Small clips hold solar panels down on a buoy's roof frame, through sun, rain and waves.

- Frame: flat top face with two M3 inserts, 16 mm apart, on a line parallel to the panel's edge and 5.5 mm outside it. The frame's own edge may lie 5.5 mm outside the screws.
- Screws: countersunk M3 × 12, with at least 3 mm of thread in the insert.
- Panel: 3 mm thick, on a foam gasket 3 mm thick when free. The clip must stop with the gasket at 2 mm, which takes about 50 N.
- Cover no more than 4 mm of the panel's rim.
- Needed: 144 a year.

Foam gives no firm stop, so the clip has to set the height itself. Its sole sits on the frame, and a rebate 5 mm high holds 3 mm of panel and 2 mm of squeezed gasket, however hard the screws are driven.

The lip laps the panel by 3 mm, within the 4 allowed, and the rebate starts 0.5 mm outside the panel's edge for play. Lip and block are 32 mm long and the lip is 3 mm thick. With 50 N at its tip, 3.5 mm from the root, it sees about 4 MPa.

The block is 8 mm high, which leaves 4 mm of the 12 mm screws in the inserts. Outward it ends 5.5 mm from the screw line, so it doesn't overhang the frame.

I print it in ASA, face down. The lip then lies on the bed and needs no support. A 1 mm chamfer runs round the face.

The model, in CadQuery:

```python
"""Edge clip."""

import cadquery as cq

CLEAR = {3: 3.4, 4: 4.5, 5: 5.5, 12: 12.4, 16: 16.4}
PANEL_T = 3
GASKET_GAP = 2
CLIP_L, CLIP_W, CLIP_H, CLIP_LAP, CLIP_PITCH, CLIP_ROUND, CLIP_PLAY = 32, 14, 8, 3, 16, 3, 0.5
CLIP_OFF = 5.5
ON_BASE = (True, True, False)
width = CLIP_W
middle = CLIP_OFF + CLIP_LAP - CLIP_W / 2

panel = (
    cq.Workplane("XY")
    .box(CLIP_L, width, GASKET_GAP + PANEL_T, centered=ON_BASE)
    .translate((0, CLIP_OFF + width / 2 - CLIP_PLAY, 0))
)

block = (
    cq.Workplane("XY")
    .box(CLIP_L, width, CLIP_H, centered=ON_BASE)
    .translate((0, middle, 0))
    .edges("|Z")
    .fillet(CLIP_ROUND)
    .faces(">Z")
    .edges()
    .chamfer(1)
    .cut(panel)
    .faces(">Z")
    .workplane(origin=(0, 0, CLIP_H))
    .rarray(CLIP_PITCH, 1, 2, 1)
    .cskHole(CLEAR[3], 6.72, 90)
)

result = block
```
